The moulded plastic handle of a beer tap needs a thread that survives years of use and handle changes. Distances are from the handle's foot, along its axis.

- Stud: M10 x 1.5, reaching 20.5 mm into the handle.
- Handle: 18.5 mm across at the foot and about 20 mm at 5 mm in, still widening beyond. It is moulded round this part.
- The mould's core pin enters from the foot and must close against this part, so that no plastic reaches the thread.
- The handle is jammed tight against a collar at its foot.
- Load: 100 N sideways at the handle's tip, 100.5 mm from the foot.
- It must not turn or pull out.
- Hidden and dry.
- Yearly need: 30,000.

A brass sleeve takes the thread that plastic would strip. CW617N turns quickly, and the part is hidden, so it stays bare.

It is 13 mm across and 22 mm long, set 5 mm into the handle. At the foot the plastic round it would be only 2.75 mm thick; at 5 mm in it is more than 3.5 mm. The stud still engages 15.5 mm, about one and a half diameters.

The M10 thread runs 18 mm deep. The last 4 mm is a plain 8.5 mm bore, which shuts on the core pin and keeps plastic out of the thread. Bending where the handle's load enters is 100 × 95.5 / 140 = 68 MPa, which brass carries easily. The outside is to be knurled so that the plastic keys to it, though the form is drawn as a plain cylinder.

The model, in CadQuery:

```python
"""Handle insert. z = 0 is its threaded end, 5 mm in from the handle's foot; +z runs toward the handle's tip."""

import cadquery as cq

STUD_D, STUD_P = 10, 1.5  # M10, the European tap handle thread
INSERT_D = 13
INSERT_L = 22
INSERT_THREAD = 18  # the plain bore beyond it shuts on the mould's core pin


def core_d(d, pitch):
    """Bore for an inside thread."""
    return round(d - pitch, 1)


# knurled outside against turning, drawn smooth
insert = (
    cq.Workplane("XY")
    .circle(INSERT_D / 2)
    .circle(core_d(STUD_D, STUD_P) / 2)
    .extrude(INSERT_L)
    .faces("<Z")
    .workplane()
    .hole(STUD_D, INSERT_THREAD)
)

result = insert
```
